The knee plates of our leg frame have an open curved slot in which a steel dowel slides. Close that slot against fingers, skin and cloth, and stop the dowel from creeping out.

All from the knee axis:

- The slot is 8.6 mm wide on a 30 mm radius. It runs from 6° ahead of the shank's line, carried up past the axis, to 89° behind it.
- The plate's rim is 20 mm wide on the same radius and runs 25° past each end of the slot. It joins a disc of 24 mm radius round the axis, with R10 inside corners.
- An 8 mm shoulder screw passes through the axis. Its shoulder is 55 mm long; the knee without covers takes up 51 mm, and one cover goes on each side. The joint must stay free when the nut is tight.

There is no load beyond the dowel's drift and knocks. Screws may not pass through the rim. 40 a year.

A flat lid glued to the plate does both jobs without holes in the loaded rim. It is laser-cut from 6061-T6 and tumbled smooth, since cloth rubs on it.

Thickness comes from the axle. Two covers may use less than 55 − 51 = 4 mm. At 1.5 mm each they use 3 mm, and the last 1 mm keeps the knee free when the nut seats on the shoulder.

The outline follows the plate's head exactly: the 20 mm band at 30 mm radius, the 24 mm disc and the R10 corners. No edge then stands out to catch cloth, and the glue gets 5.7 mm of rim on each side of the slot as well as the disc.

The only hole is 8.3 mm, which clears the 8 mm axle.

The model, in FreeCAD:

```python
"""Knee cover. Shuts the plate's slot against skin and cloth, and keeps the dowel in."""

import FreeCAD as App
import Part
from FreeCAD import Vector
from math import acos, cos, degrees, radians, sin

Z = Vector(0, 0, 1)
THRUST_BORE = 8.3
COVER_T = 1.5
KNEE_DISC = 24
KNEE_PIN_D = 8
KNEE_PIN_R = 30
KNEE_SLOT = 8.6
KNEE_RIM = 10
KNEE_BACKING, KNEE_BLEND = 25, 10  # the rim runs on so many degrees past each stop; the radius of the plate's inside corners
KNEE_LOCK, KNEE_BEND = 6.5, 90


def polar(radius, angle):
    """The point at this radius and angle in the XY plane."""
    return Vector(radius * cos(radians(angle)), radius * sin(radians(angle)), 0)


def knee_track(beyond=0):
    """The start and end angles of the middle line of the slot in which the thigh's dowel runs. The knee axis is z, the shank runs along y and x points to the rear."""
    play = degrees((KNEE_SLOT - KNEE_PIN_D) / 2 / KNEE_PIN_R)
    return play - beyond - KNEE_LOCK - 90, KNEE_BEND + beyond - play - 90


def knee_head():
    """The outline that the plate's head and the cover share. It hides the slot and the gap between thigh and shank."""
    start, end = knee_track(KNEE_BACKING)
    middle = (start + end) / 2
    rim = KNEE_PIN_R + KNEE_RIM

    # each blend touches the disc and the round end of the rim
    reach = KNEE_DISC + KNEE_BLEND
    gap = KNEE_RIM + KNEE_BLEND
    turn = degrees(acos((KNEE_PIN_R**2 + reach**2 - gap**2) / (2 * KNEE_PIN_R * reach)))

    def rim_end(angle, way):
        """The round end of the rim and its blend, from the rim to the disc."""
        tip = polar(KNEE_PIN_R, angle)
        blend = polar(reach, angle + way * turn)
        on_tip = tip + (blend - tip) * (KNEE_RIM / gap)
        on_disc = polar(KNEE_DISC, angle + way * turn)
        inward = (on_tip - blend) + (on_disc - blend)
        inward.normalize()
        return [
            Part.Arc(polar(rim, angle), tip + polar(KNEE_RIM, angle + way * 45), on_tip).toShape(),
            Part.Arc(on_tip, blend + inward * KNEE_BLEND, on_disc).toShape(),
        ]

    outside = Part.Arc(polar(rim, start), polar(rim, middle), polar(rim, end)).toShape()
    end_round, end_blend = rim_end(end, 1)
    disc = Part.Arc(polar(KNEE_DISC, end + turn), polar(KNEE_DISC, middle + 180), polar(KNEE_DISC, start - turn)).toShape()
    start_round, start_blend = rim_end(start, -1)
    return Part.Face(Part.Wire([outside, end_round, end_blend, disc, start_blend, start_round]))


hole = THRUST_BORE
thick = COVER_T

head = knee_head()
layer = head.extrude(Z * thick)
layer = layer.cut(Part.makeCylinder(hole / 2, thick + 2, Vector(0, 0, -1)))

result = layer
Part.show(result)
```
